A 62 g battery pack, 23 mm wide and 74 mm long, is strapped up against the underside of a racing quadcopter's frame plate. It must not slide in hard turns, and its soft pouch must not touch the screw heads. Design what goes between them.

From the plate's centre, the plate is 22 mm wide (x) and 30 mm long (y). Screw heads 3.5 mm across stand 1.2 mm proud at (±7, ±11), with four more at (±17.5, ±17.5), on 8 mm wide ears that run out diagonally from this rectangle. The strap goes round the pack's sides and pulls it upward; it doesn't cross the gap. Keep the pack within 5 mm of the plate, since the craft's height is limited. It stays on the plate when the pack is changed. 100 a year.

Grip and distance are the whole job, so this is a flat piece of self-adhesive rubber sheet, laser-cut. No tool is needed, and the adhesive keeps it on the plate when the pack comes off.

At 3 mm thick it holds the pouch 1.8 mm clear of the 1.2 mm screw heads, less whatever the strap squeezes out of it.

A plain rectangle the size of the plate would lie on the four inner heads. I cut a cross instead: one bar 8 mm wide and 30 mm long, the other 20 mm wide and 15 mm long. The long bar passes the heads with 1.25 mm to spare and the wide one with 1.75 mm. The long bar keeps the pack from pitching, the wide one from rolling. The corners are rounded to 1.5 mm, so they don't peel up.

CAD program (CadQuery, mm):

```python
"""Battery pad."""

import cadquery as cq

PAD_T, PAD_LONG, PAD_WIDE = 3.0, (8.0, 30.0), (20.0, 15.0)

pad = (
    cq.Workplane("XY")
    .rect(*PAD_LONG)
    .extrude(PAD_T)
    .union(cq.Workplane("XY").rect(*PAD_WIDE).extrude(PAD_T))
    .edges("|Z")
    .fillet(1.5)
)

result = pad
```
